One track sprocket turns on this fixed axle. Measure from the face that the inner bearing rests on, positive outward.

Two taper bearings of 20 bore, with a spacer between them, fill 0 to 35. A cap then clamps them; its 20 mm pilot bore reaches to 38, and an M10 bolt holds it. A lip seal for a 30 mm shaft runs between -0.5 and -5.5. A 40 mm wide frame stay is welded on from -90 to -130. At -150 a tube of 30 outside and 22 inside begins, which ties this axle to its twin on the other side.

The track pulls with 1.73 kN at +30. The builder's chain adds 1.75 kN at about -50, in any direction, and a skid turn adds 118 N m of tilt. It works in mud. Our lathe takes 300 mm; make 200 a year.

I turn it from 30 mm bright bar in S355, which welds well. It is 207.5 mm long, within the lathe's reach.

At the stay's face the track's pull gives 1.73 × 120 = 208 N m, or 78 MPa in 30 mm. The 20 mm journal is the weak place: if track and chain pull opposite ways, its root sees 1.73 × 30 + 1.75 × 50 = 139 N m, or 177 MPa nominal. A skid turn can raise it to about 275. A sharp corner there would multiply this by more than 3, to over 800 MPa, so it has a 0.5 mm radius, which clears the bearing's own 0.6 mm corner. Even so the corner multiplies the stress by about 2.4, and a skid turn then peaks near 660 MPa, past yield. That can start a fatigue crack, so it wants a test with repeated turns both ways. The bearings' bore fixes this diameter.

The journal is 19.98 across and stops at 37.5, 0.5 short of the pilot's floor, so the cap clamps the bearings and not the axle. Behind the shoulder, 6 mm is finely turned to 29.9 for the seal, with a 1 mm lead chamfer. The inner end is a 21.7 mm plug, 20 long, that enters the tube. A 3.5 mm bevel beside it lets the weld go through almost the whole tube wall.

CAD program (build123d, mm):

```python
"""Stub axle. A dead axle, on which one sprocket turns. The bearings' shoulder is at z = 0."""

import math
from build123d import *

GAUGE = 600
BRG_BORE = 20
TAPER_W = 15
SEAL_BORE, SEAL_W = 30, 5                                   # shaft seal 30 x 42 x 5 with a dust lip
JOURNAL_D = BRG_BORE - 0.02                                 # g6
JOURNAL_R = 0.5                                             # at the journal's root; it clears the bearing's corner of 0.6
END_GAP = 0.5                                               # axles end short, so that their screws clamp the stack
LEAD = 0.5                                                  # lead-in chamfers
TAP_DRILL = {5: 4.2, 10: 8.5}
BOLT = 10
HUB_BRG_OUT, HUB_BRG_GAP = 5, 5             # back face of the outer cone, from the middle of the track (z = 30); shoulder between the cups, and spacer between the cones
HUB_BRG_IN = HUB_BRG_OUT - 2 * TAPER_W - HUB_BRG_GAP
SEAL_GAP = 0.5                              # between a seal and what stands still on either side of it
SEAL_TRACK_D, SEAL_LEAD = SEAL_BORE - 0.1, 1                # h11, finely turned
REAR_AXLE_D = 30                            # solid bright bar, h9, from each hub past its stay
REAR_AXLE_L, REAR_AXLE_WALL = 240, 4        # the lathe takes 300, so a tube ties two stubs between the stays, where the track's pull hardly bends it
STUB_PLUG_D = REAR_AXLE_D - 2 * REAR_AXLE_WALL - 0.3
STUB_PLUG_L, STUB_BEVEL = 20, 3.5           # the plug backs a weld through almost the whole of the tube's wall, which is ground flush
STUB_L = (GAUGE - REAR_AXLE_L) / 2 + HUB_BRG_IN
END_CAP_PILOT = 3                           # the journal centres the end cap in the outer seal
JOURNAL_L = HUB_BRG_OUT + END_CAP_PILOT - END_GAP - HUB_BRG_IN
END_THREAD_L = 20
END_DRILL_L = 26
SEAL_TRACK_L = SEAL_W + 2 * SEAL_GAP        # on the stub axle, and as the end cap's nose
UP = (Align.CENTER, Align.CENTER, Align.MIN)
DOWN = (Align.CENTER, Align.CENTER, Align.MAX)


def rims(builder, *circles):
    """The round edges about z that have the given (diameter, height)."""
    return [e for e in builder.edges().filter_by(GeomType.CIRCLE)
            if any(abs(2 * e.radius - d) < 0.001 and (e.arc_center - Vector(0, 0, z)).length < 0.001 for d, z in circles)]


def blind_hole(d, thread, depth, countersink=0):
    """A tapped hole from z = 0 down, with the drill's point."""
    core = TAP_DRILL[d] / 2
    with BuildPart() as hole:
        with BuildSketch(Plane.XZ):
            Polygon((0, 0), (0, -depth - core / math.tan(math.radians(59))), (core, -depth), (core, -thread), (d / 2, -thread), (d / 2, 0), align=None)
        revolve(axis=Axis.Z)
        if countersink:
            Cone(d / 2, d / 2 + countersink, countersink, align=DOWN)
    return hole.part


with BuildPart() as stub:
    Cylinder(JOURNAL_D / 2, JOURNAL_L, align=UP)
    Cylinder(SEAL_TRACK_D / 2, SEAL_TRACK_L, align=DOWN)
    with Locations((0, 0, -SEAL_TRACK_L)):
        Cylinder(REAR_AXLE_D / 2, STUB_L - SEAL_TRACK_L, align=DOWN)
    Cylinder(STUB_PLUG_D / 2, STUB_L + STUB_PLUG_L, align=DOWN)
    chamfer(rims(stub, (SEAL_TRACK_D, 0)), SEAL_LEAD)
    fillet(rims(stub, (JOURNAL_D, 0)), JOURNAL_R)
    chamfer(rims(stub, (REAR_AXLE_D, -STUB_L)), STUB_BEVEL)
    chamfer(rims(stub, (JOURNAL_D, JOURNAL_L), (STUB_PLUG_D, -STUB_L - STUB_PLUG_L)), 2 * LEAD)
    with Locations((0, 0, JOURNAL_L)):
        add(blind_hole(BOLT, END_THREAD_L, END_DRILL_L, LEAD), mode=Mode.SUBTRACT)

result = stub.part
```
